One LED strip has to light nine small windows in a quadcopter's side panel, and this part carries the light. The panel's wall is 1.3 mm thick. With y aft from the rotors' midpoint and z up from the deck, the windows centre near (-86, 0), (-79, 12), (-70, -2), (-61, 13), (-61, 10), (-38, 12), (-15, 12), (10, 18) and (29, 18). The strip is 2.7 mm wide and shines down from z 17.5, from y -82 to 33. Ahead of y 0 it lies against the panel; behind, it lies 1 mm further in. A floating circuit board reaches z 12 between y -44 and -13, and must not touch anything standing over 0.5 mm inside the panel. The panel mirrors the left one, so it too has an opening for the board's USB socket, from y -34 to -23 and up to z 16; the socket itself is on the left. The panel's clips fill z 7 to 11 at y -58 to -50 and -7 to 0, and a standoff at y -54 leaves 1.1 mm behind the panel's wall. The glow should be pink. 10,000 a year.

The part must be clear, tinted and easy to bond, and SAN is all three. It is moulded as a 1 mm web that follows the panel's inner face, with nine plugs that fill the windows.

Ahead of the middle, the web's polished upper edge lies 0.1 mm under the strip, and light runs down inside it to the plugs. The two rear windows are level with the strip, so light from above can't reach them that way. There the strip lies behind the web, and a 1 mm ledge with a bevelled underside catches the light and turns it outward. The bevel slopes 26.6 degrees, but SAN fully reflects only light that meets a face at over 40, so on each moulded part the bevel is silvered along its whole 29.5 mm. Left clear, it would let most of the light from straight above pass out below, and these two windows would stay dim. Silvered, it sends that light outward and 37 degrees up. Opposite the windows, nearly two thirds of it enters them; the rest, from the bevel's inner 0.36 mm, strikes the ledge's top and is lost. Silvered at 35 degrees, it would send the light only 20 degrees up, and over half would strike the wall below the windows.

The plugs have 0.15 mm of play all round and stop 0.15 mm short of the panel's outer face. Only they are cemented; the web lies dry against the panel, since glue there would let light out. Beside the circuit board the web stays above z 13, a millimetre clear, and over the empty USB opening above z 16, so that it doesn't show there. Over the clips it stays above z 14, and it passes the standoff with 0.1 mm to spare.

The part in build123d (millimetres):

```python
"""Right light guide. Here z 0 lies 17.5 below the deck; x 0 is the craft's middle, and its right side is at -x."""

import functools
from math import radians, sin, tan
from build123d import *

SHOULDER = [(17.4, -56.5), (17.4, -52.3), (19, -50.3)]
PANEL_WALL, GUIDE_T, PLUG_SUNK, PLUG_PLAY = 1.3, 1, 0.15, 0.15
PANEL_PLAN = [(13.5, -100), (13.5, -61.5), *SHOULDER, (19, -3), (16.6, 0.5), (16.6, 36.8),
              (15.9, 37.6), (15.9, 38.6), (16.6, 39.8), (16.6, 70)]
BAND_X, BAND_EDGE, BAND_RUN = 17.4, [(-88.9, 0), (-68.8, 50)], 4.8
LOUVRES = [(17.5, 33.5), (16.4, 27), (17.3, 24), (16.4, 15.5), (17.5, 12.5)]
SCOOP_FLOOR, SCOOP_MOUTH = (16.2, -39.5, -19, 27.6), (20, -47.5, -14, 24.9)  # x, front, back, sill
HOOD_FOOT, HOOD = (19, -50.3, -6.3, 25.8), (19.8, -49.3, -7.5, 24.8)  # x, front, back, top
LIGHT_WINDOWS = [[(-82.5, 32.8), (-74.6, 32.8), (-76.4, 29.1), (-77.6, 29.1), (-80.5, 25), (-82.7, 26.8), (-80.2, 31.5)],
                 [(-89.1, 17.9), (-87.8, 19.7), (-82.3, 19.6), (-84.9, 15.8), (-88, 15.8)],
                 [(-74.9, 17.2), (-69.5, 17.4), (-64.4, 12.6), (-65.5, 11.5), (-69.9, 15.8), (-74.3, 15.8)],
                 [(-62.8, 31.5), (-59.2, 31.5), (-59.2, 29.8), (-62.8, 29.8)],
                 [(-62.8, 28.5), (-59.2, 28.5), (-59.2, 26.8), (-62.8, 26.8)],
                 [(-38.8, 31.8), (-37.4, 31.5), (-35.4, 28.7), (-40.6, 26.6), (-41.6, 27.7), (-37.4, 29.2)],
                 [(-17.4, 30.7), (-16.4, 31.5), (-14, 29.7), (-13.6, 27.5), (-15.2, 27.3), (-15.5, 29)],
                 [(7.8, 36.8), (9.2, 36.9), (9.9, 36.2), (13.6, 36.2), (13.6, 34.7), (9.2, 34.7)],
                 [(26, 36.3), (32, 36.5), (31.3, 34.8), (26.8, 34.7)]]
GUIDE_TOP, GUIDE_CLEAR = 34.9, 30.5  # beside the floating circuit board the web stays above this
GUIDE_OUTLINE = [(-83.2, 33.7), (-91.5, 18.5), (-89, 14.5), (-78, 14.5), (-66, 10.5), (-63, 10.5), (-63, 25.5), (-58.2, 25.5), (-58.2, 32), (-42, 32),
                 (-40, GUIDE_CLEAR), (-35.6, GUIDE_CLEAR), (-34.6, 33.7), (-22.4, 33.7), (-19, GUIDE_CLEAR), (-14.5, GUIDE_CLEAR), (-12.5, 32), (1, 32),
                 (2.5, 33.8), (34, 33.8), (34, 39.1), (29.5, 39.1), (28, 37.1), (5, 37.1), (3, GUIDE_TOP), (-82, GUIDE_TOP)]
STRIP_RUN = (-82, 33)
STRIP_STEP = 1.5


def outline(points, radius=0):
    """A face through the points with its corners rounded; a third number is that corner's own radius."""
    if sum(a[0] * b[1] - b[0] * a[1] for a, b in zip(points, [*points[1:], points[0]])) < 0:
        points = points[::-1]
    corners, bends = [Vector(p[:2]) for p in points], []
    for k, p in enumerate(corners):
        back, on = (corners[k - 1] - p).normalized(), (corners[(k + 1) % len(corners)] - p).normalized()
        r, half = points[k][2] if len(points[k]) > 2 else radius, radians(back.get_angle(on)) / 2
        straight = not r or half > radians(89.9)
        bends.append([p] if straight else [p + back * (r / tan(half)), p + (back + on).normalized() * (r / sin(half) - r), p + on * (r / tan(half))])
    edges = []
    for bend, following in zip(bends, [*bends[1:], bends[0]]):
        edges += [Edge.make_three_point_arc(*bend)] if len(bend) == 3 else []
        edges.append(Edge.make_line(bend[-1], following[0]))
    return Face(Wire(edges))


def grown(points, by):
    """An anticlockwise polygon with every side moved outward."""
    normals = [Vector(b[1] - a[1], a[0] - b[0]).normalized() for a, b in zip(points, [*points[1:], points[0]])]
    return [tuple(Vector(p) + (m + n) * (by / (1 + m.dot(n))))[:2] for p, m, n in zip(points, [normals[-1], *normals], normals)]


def across(x, face):
    """A shape drawn in (y, z), set up at x."""
    return Plane.YZ.offset(x) * face


@functools.cache
def panel_form():
    """All that lies inside the left panel's faceted outer face."""
    def band(x, run):
        return across(x, outline([(-100, 0), *[(y + run, z) for y, z in BAND_EDGE], (-100, 50)]))

    def field(x, front, back, edge, far):
        return across(x, outline([(front, edge), (back, edge), (back, far), (front, far)]))

    with BuildPart() as part:
        extrude(outline([(0, -100), *PANEL_PLAN, (0, PANEL_PLAN[-1][1])]), 50)
        loft([band(PANEL_PLAN[0][0], BAND_RUN), band(BAND_X, 0)])
        extrude(Plane.XZ.offset(70) * outline([*LOUVRES, (20, LOUVRES[-1][1]), (20, LOUVRES[0][1])]), 40, mode=Mode.SUBTRACT)
        loft([field(*HOOD_FOOT, 0), field(*HOOD, 0)])
        loft([field(*SCOOP_FLOOR, 55), field(*SCOOP_MOUTH, 55)], mode=Mode.SUBTRACT)
    return part.part


def panel_layer(shape, outer, inner):
    """The shape, drawn in (y, z), between two depths under the panel's outer face."""
    with BuildPart() as part:
        extrude(across(5, shape), 20)
        add(Pos(-outer, 0, 0) * panel_form(), mode=Mode.INTERSECT)
        add(Pos(-inner, 0, 0) * panel_form(), mode=Mode.SUBTRACT)
    return part.part


def light_windows(play=0):
    return Sketch([outline(grown(window[::-1], -play), 0.25) for window in LIGHT_WINDOWS])


@functools.cache
def make_left_light_guide():
    """The strip shines down into its polished edge, and its frosted plugs glow in the panel's windows.
    At the rear the strip lies behind it, and a ledge's bevel, silvered after moulding, turns the light outward and up."""
    back, (start, end) = PANEL_PLAN[-1][0] - PANEL_WALL - GUIDE_T, (PANEL_PLAN[6][1] + 2 * STRIP_STEP, STRIP_RUN[1])
    ledge = [(back, GUIDE_TOP), (back - GUIDE_T, GUIDE_TOP), (back - GUIDE_T, GUIDE_TOP - 0.3), (back, GUIDE_TOP - 0.8)]
    with BuildPart() as part:
        add(panel_layer(outline(GUIDE_OUTLINE), PANEL_WALL, PANEL_WALL + GUIDE_T))
        add(panel_layer(light_windows(PLUG_PLAY), PLUG_SUNK, PANEL_WALL + 0.2))
        extrude(Plane.XZ.offset(-end) * outline(ledge), end - start)
    return part.part


part = make_left_light_guide()

with BuildPart() as other:
    add(part)
    mirror(about=Plane.YZ, mode=Mode.REPLACE)

result = other.part
```
